One half of the housing round a hand-held tool's motor and switches; 500 a year. The datum lies on the joint between the halves, above the middle of the head, on the metal band that the shell stands on. Positions are (x, up) in mm.

- Band: 90 × 38, corners R6, with a step of 85.2 × 33.2 inside the shell.
- Motor 28 across at x −4.5, from 35 to 106 up. The grip body must stay under 45 across.
- Motor mount: 32.6 wide, with 4 mm holes at (−20, 15) and (6.5, 15).
- 2.2 mm tapping screws come from the other half at (±37.3, 13), (−12, 122) and (−12, 173). The last also holds a 2 mm tab.
- Trigger: 10 wide, on a 2 mm pin at (−15.5, 153). It must stop at x −0.4, 129 up, with 15 N on this half.
- Switch board: back face at x 6, 119 to 173 up.
- Hand lever: 16 wide, through the shoulder at x −34 to −24.
- Key panel: 16 wide, in the front from 125.5 up.
- A 4.5 mm harness enters at the top.
- Cap: closes the top on a plane that lies 185 up at x 0 and falls by 18° toward the front.

A housing with this many seats is a moulding, and splitting it along the middle lets every seat point toward the joint. The openings for lever, trigger and key panel are notches in that edge, so the tool needs no slides. PC-ABS takes the knocks of a bench tool.

Walls are 2 mm. The grip is 37 × 34 mm outside, which leaves 1 mm beside the motor and 0.5 mm behind it. The skin has 1.5° of draft, which falls to 0.9° on the slope of the shoulder.

Two 3.8 mm pegs enter the motor mount, so the shell is held by metal and not just by the other half. Four posts with 1.6 mm holes take the tapping screws. The top one ends 1 mm short of the joint to leave room for half the tab.

Two ribs, 1.5 mm thick, back the switch board. The lower one reaches on to x −0.4 and stops the trigger, so the finger's force goes into the shell and not into a switch. At 15 N it sees about 17 MPa. A notched rib near the top squeezes the harness and keeps its pull off the plugs.

The model, in build123d:

```python
"""Near grip shell. Here z is 85 more than the brief's height: the band's top, where the datum lies, is z = 85."""

import functools
import math
from build123d import *

HEAD_L, HEAD_W, HEAD_R = 90, 38, 6
WALL = 2
DECK_Z = 82
BAND_T = 3
SHOULDER_Z, SHOULDER_SLOPE, SHOULDER_R, NECK_R = 104, 20, 10, 6
GRIP_BACK, GRIP_FRONT, GRIP_W, GRIP_R = -21, 16, 34, 15
GRIP_DRAFT = 1.5
GRIP_TOP, CAP_SLOPE = 270, 18
GRIP_SCREWS = [(-37.3, 98), (37.3, 98), (-12, 207), (-12, 258)]  # on the far side
GRIP_SCREW_SEAT, GRIP_SCREW_HOLE = 3.5, 2.4
PEGS = [(-20, 100), (6.5, 100)]
PEG_D = 3.8
LEVER_SLOT = (-34.5, -23.5, 111, 121)
BOARD_RIBS, RIB_T = (214, 250), 1.5
SADDLE_Z, SADDLE_W, SADDLE_D = 262.5, 9, 4  # the two shells squeeze the harness here
CAP_TAB_T = 2
KEYS_W = 16
KEYS_Z = 210.5
KEYS_R = 3
SWITCH_X = 6
SWITCH_W = 22
TRIGGER_W, TRIGGER_PIVOT, TRIGGER_SLOT = 10, (-15.5, 238), (219.5, 241.5)
TRIGGER_HOLE = 2.1
TRIGGER_LEG_X = -3.5
TRIGGER_SWING, TRIGGER_STOP_Y = 7, 3.4  # the leg then lands on the lower rib of each shell, with the switch's lever midway between switching and its limit
BRIDGE_W = 32.6
LEVER_W = 16


def sin(a):
    return math.sin(math.radians(a))


def cos(a):
    return math.cos(math.radians(a))


def tan(a):
    return math.tan(math.radians(a))


def facing(at, way):
    """A place whose z axis points along way."""
    return Plane(at, z_dir=way).location


def outline(corners):
    """A polygon; a third number rounds that corner."""
    with BuildSketch() as sketch:
        Polygon(*[c[:2] for c in corners], align=None)
        for x, y, r in (c for c in corners if len(c) > 2):
            fillet(sketch.vertices().sort_by_distance((x, y, 0))[0], r)
    face = sketch.sketch.face()
    return face if face.normal_at().Z > 0 else -face


def bore(d, depth):
    """A plain hole that goes down from the origin."""
    return Solid.make_cylinder(d / 2, depth, Plane((0, 0, -depth)))


CAP_NORMAL = (sin(CAP_SLOPE), 0, cos(CAP_SLOPE))


def cap_plane(above):
    """The sloping top of the grip, or a plane that far above it."""
    return Plane((0, 0, GRIP_TOP + above), x_dir=(cos(CAP_SLOPE), 0, -sin(CAP_SLOPE)), z_dir=CAP_NORMAL)


def grip_section(z, blend, wall, slant, past):
    """Half a section between the head's (blend 0) and the grip's (blend 1), wall inside the skin, which slants there from upright."""
    def mix(a, b):
        return a + (b - a) * blend
    back, front = mix(-HEAD_L / 2, GRIP_BACK) + wall * cos(slant), mix(HEAD_L / 2, GRIP_FRONT) - wall * cos(slant)
    half, r, z = mix(HEAD_W, GRIP_W) / 2 - wall, mix(HEAD_R, GRIP_R) - wall, z - wall * sin(slant)
    lean = GRIP_DRAFT / math.sqrt(cos(slant))
    edges, feet, tops = [], [], []
    for end, way in ((front, 1), (back, -1)):
        x = end - way * ((half - r) * tan(lean) + r / cos(lean))
        arc = [(x + way * r * cos(a), half - r + r * sin(a), z) for a in (lean, 45, 90)]
        feet.append((end + way * past * tan(lean), -past, z))
        tops.append(arc[2])
        edges.append([Edge.make_line(feet[-1], arc[0]), Edge.make_three_point_arc(*arc)] if way > 0 else [Edge.make_three_point_arc(*arc[::-1]), Edge.make_line(arc[0], feet[-1])])
    return Wire([*edges[0], Edge.make_line(*tops), *edges[1], Edge.make_line(feet[1], feet[0])])


def shoulder_rows():
    """Height, blend and slant at even steps over the shoulder: a round, a slope and a cove."""
    run, steep = HEAD_L / 2 - GRIP_FRONT, 90 - SHOULDER_SLOPE
    slope = (run - (SHOULDER_R + NECK_R) * (1 - cos(steep))) / sin(steep)
    first, last = SHOULDER_R * math.radians(steep), NECK_R * math.radians(steep)
    rows = []
    for k in range(17):
        s = (first + slope + last) * k / 16
        a, flat, b = steep * min(s / first, 1), min(max(s - first, 0), slope), steep * max(s - first - slope, 0) / last
        inward = SHOULDER_R * (1 - cos(a)) + flat * sin(steep) + NECK_R * (cos(steep - b) - cos(steep))
        up = SHOULDER_R * sin(a) + flat * cos(steep) + NECK_R * (sin(steep) - sin(steep - b))
        rows.append((SHOULDER_Z + up, inward / run, a - b))
    return rows


@functools.cache
def grip_body(wall=0, past=0):
    """The solid half of head and grip on the +y side, wall inside the skin, and past beyond its open faces."""
    rows = shoulder_rows()
    sections = [grip_section(z, blend, wall, slant, past) for z, blend, slant in rows]
    with BuildPart() as body:
        add(Solid.make_loft(sections))
        extrude(Face(sections[0]), amount=SHOULDER_Z - DECK_Z - BAND_T + past, dir=(0, 0, -1))
        extrude(Face(sections[-1]), amount=GRIP_TOP + 20 - rows[-1][0], dir=(0, 0, 1))
        split(bisect_by=cap_plane(past), keep=Keep.BOTTOM)
    return body.part


def drafted(x0, x1, z0, z1, y0, y1, draft=1):
    """A block of that size at y0, which narrows toward y1."""
    with BuildPart() as block:
        with BuildSketch(Plane(((x0 + x1) / 2, y0, (z0 + z1) / 2), x_dir=(1, 0, 0), z_dir=(0, y1 - y0, 0))):
            Rectangle(x1 - x0, z1 - z0)
        extrude(amount=abs(y1 - y0), taper=draft)
    return block.part


def key_strip(play, out=0):
    """The key panel's outline, through the grip's front wall."""
    half, low = KEYS_W / 2 + play, KEYS_Z - play
    with BuildPart() as strip:
        with BuildSketch(Plane.YZ.offset(GRIP_FRONT - 5)):
            add(outline([(half, GRIP_TOP + out), (-half, GRIP_TOP + out), (-half, low + 0.15, KEYS_R), (0, low), (half, low + 0.15, KEYS_R)]))
        extrude(amount=6 + out)
    return strip.part


def post(at, d, y0, y1, draft=0.6):
    """A round of diameter d at y0, which widens toward y1."""
    return Solid.make_cone(d / 2, d / 2 + abs(y1 - y0) * tan(draft), abs(y1 - y0), Plane((at[0], y0, at[1]), z_dir=(0, y1 - y0, 0)))


def grip_windows(out=0):
    """The notches for lever, trigger and key panel; out carries them on past the skin."""
    return [drafted(*LEVER_SLOT[:3], LEVER_SLOT[3] + out, LEVER_W / 2 + 0.5, -1, -1), drafted(GRIP_BACK - 1 - out, GRIP_BACK + 4, *TRIGGER_SLOT, TRIGGER_W / 2 + 0.25, -1, -1),
            key_strip(0.1, out)]


TRIGGER_STOP_X = TRIGGER_PIVOT[0] + (TRIGGER_LEG_X - TRIGGER_PIVOT[0]) / cos(TRIGGER_SWING) + (TRIGGER_PIVOT[1] - BOARD_RIBS[0] + RIB_T / 2) * tan(TRIGGER_SWING)


def grip_half(screwed):
    """One shell, built on the +y side; the screws go in from the one that is screwed."""
    deep = HEAD_W / 2
    with BuildPart() as inside:
        for at in GRIP_SCREWS:
            add(post(at, 7.2 if screwed else 4.4, CAP_TAB_T / 2 * (at == GRIP_SCREWS[-1]), deep))
        for at in PEGS:
            add(post(at, PEG_D, BRIDGE_W / 2 - 3, deep))
        add(post(TRIGGER_PIVOT, 4.8, TRIGGER_W / 2 + 0.2, deep))
        for z, back, end in zip(BOARD_RIBS, (TRIGGER_STOP_X, SWITCH_X - 5), (TRIGGER_STOP_Y, SWITCH_W / 2 - 2)):  # both back the board, and the lower one stops the trigger
            add(drafted(back, SWITCH_X - 0.15, z - RIB_T / 2, z + RIB_T / 2, end, deep, -0.6))
        add(drafted(-SADDLE_W / 2, SADDLE_W / 2, SADDLE_Z - RIB_T / 2, SADDLE_Z + RIB_T / 2, 0.5, deep, -0.6))
        with Locations((0, 0, SADDLE_Z)):
            Cylinder(SADDLE_D / 2, 2 * WALL, mode=Mode.SUBTRACT)
        add(grip_body(WALL / 2, 1), mode=Mode.INTERSECT)
    with BuildPart() as shell:
        add(grip_body())
        add(grip_body(WALL, 1), mode=Mode.SUBTRACT)
        add(inside.part)
        add(grip_windows(), mode=Mode.SUBTRACT)
        with Locations(facing((TRIGGER_PIVOT[0], 0, TRIGGER_PIVOT[1]), (0, -1, 0))):
            add(bore(TRIGGER_HOLE, 8.2), mode=Mode.SUBTRACT)
        add([post(at, GRIP_SCREW_HOLE, GRIP_SCREW_SEAT, 0) if screwed else post(at, 1.6, 7.5, 0) for at in GRIP_SCREWS], mode=Mode.SUBTRACT)
        if screwed:
            add([post(at, 4.6, GRIP_SCREW_SEAT, deep + 1) for at in GRIP_SCREWS], mode=Mode.SUBTRACT)
    return shell.part


result = mirror(grip_half(False), Plane.XZ)
```
